This plate carries the whole pump lift of a microplate dispenser and shifts it 9 mm forward. Positions are from the middle of its rail carriage, x forward and y right, at the start of travel.

- Carriage below: 27 mm wide, M3 threads 3.5 mm deep on a 20 mm square. The plate must sit square to it.
- An eccentric of 22 mm, 4.5 mm throw, drives it from a motor shaft at (-39, -30), with 58 N at mid-travel.
- The lift motor hangs below at (-44, 41): pilot 22 mm, M3 threads on a 31 mm square. Its screw points up.
- The lift's column stands on top: M4 threads at x -20 and 2, y 66; 3 mm dowels, 5 mm proud, at the same x, y 58.
- A belt pulley begins at x 26, beside the plate's front edge.
- A home sensor of 5 mm looks up from (-65, 3), 0.6 mm under the plate. It must see the plate at the start and lose it on the way forward.
- Unhooking the cassette pulls right with 29 N, 153 mm in front of the carriage and 103 mm above it.
- 1,000 a year.

Rail carriage, eccentric, lift motor and column all have to agree in position, so I put their seats in one milled plate of 6061, 84 x 127 x 8 mm, and anodise it.

The slot for the eccentric is 22.08 mm wide and lies across the travel. The eccentric swings 4.5 mm each way along it, and the slot's length of 32.08 mm leaves 0.5 mm at each end.

The cassette's pull twists the plate on its carriage with 29 x 0.153 = 4.4 N m. A shoulder 1.5 mm high and 28 mm long lies along the carriage's side, so the plate is squared by a face and not by screws in loose holes. The pull draws the shoulder's front end off the carriage, so it is the grip of the four screws that holds the twist: at 1,000 N each, a friction of 0.15 and 14.1 mm from the middle, 4 x 1,000 x 0.15 x 0.0141 = 8.5 N m.

At 8 mm thick, the plate takes counterbores 3 mm deep and keeps 5 mm under the heads. An M3 x 8 then enters the carriage by 3 of its 3.5 mm. The column's dowels fit holes of 3.03 mm.

The front edge is at x 16. After 9 mm of travel it is still 1 mm short of the pulley. The rear edge, at x -68, covers the home sensor at the start and ends 3.5 mm in front of it.

CAD program (OpenSCAD, mm):

```openscad
// Row slide. x and y count from the machine's origin, so the carriage's middle is at ROW_AT; z 0 is the plate's underside, on the carriage.

$fn = 96;

eps = 0.01;

CLEAR_3 = 3.4;
CLEAR_4 = 4.5;
SLIP = 0.03;
SHOULDER = 1.5;
RAIL_H = 13;
CARRIAGE_W = 27;
CARRIAGE_HOLES = 20;
MOTOR_HOLES = 31;
PILOT_D = 22;
THROW = 4.5;
ECCENTRIC_D = 22;
ECCENTRIC_AT = [-105, -118];
ROW_AT = [-66, -88];
ROW_T = 8;
ROW_X = [-134, -50];
ROW_Y = [-141, -14];
NUT_AT = [-110, -47];
LIFT_T = 12;
COLUMN_T = 12;
COLUMN_SCREWS = [-86, -64];
PUMP_AT = [40, -83, 150];
BLOCK = [36, 60, 44];
LIFT_Y = PUMP_AT[1] + BLOCK[1] / 2;
COLUMN_Y = LIFT_Y + LIFT_T + RAIL_H;

function square_places(pitch, at) =
    [for (i = [-1, 1], j = [-1, 1]) at + [i, j] * pitch / 2];

// A rectangle between the given limits.
module area(u, v, r) {
    offset(r = r) offset(delta = -r)
        translate([u[0], v[0]])
            square([u[1] - u[0], v[1] - v[0]]);
}

// Holes down from the top of the slide.
module holes(places, d, depth) {
    through = depth >= ROW_T ? eps : 0;
    for (p = places)
        translate([p[0], p[1], ROW_T - depth - through])
            cylinder(d = d, h = depth + through + eps);
}

module counterbored(places, d, clear, depth, sink) {
    holes(places, clear, depth);
    holes(places, 2 * d, sink);
}

ROW_SCREWS = concat(square_places(CARRIAGE_HOLES, ROW_AT), square_places(MOTOR_HOLES, NUT_AT));
COLUMN_FEET = [for (x = COLUMN_SCREWS) [x, COLUMN_Y + COLUMN_T / 2]];
COLUMN_DOWELS = [for (x = COLUMN_SCREWS) [x, COLUMN_Y - 2]];
YOKE_AT = [ECCENTRIC_AT[0] - THROW, ECCENTRIC_AT[1]];

module slide() {
    difference() {
        linear_extrude(ROW_T)
            difference() {
                area(ROW_X, ROW_Y, 5);
                translate(YOKE_AT)
                    hull()
                        for (j = [-1, 1])
                            translate([0, j * (2 * THROW + 1) / 2])
                                circle(d = ECCENTRIC_D + 0.08);
                translate(NUT_AT)
                    circle(r = PILOT_D / 2 + 0.05);
            }
        counterbored(ROW_SCREWS, 3, CLEAR_3, ROW_T, 3);
        holes(COLUMN_FEET, CLEAR_4, ROW_T);
        holes(COLUMN_DOWELS, 3 + SLIP, ROW_T);
    }
    // shoulder for the carriage
    translate([ROW_AT[0] - 28 / 2, ROW_AT[1] + CARRIAGE_W / 2, -SHOULDER])
        cube([28, 4, SHOULDER + eps]);
}

slide();
```
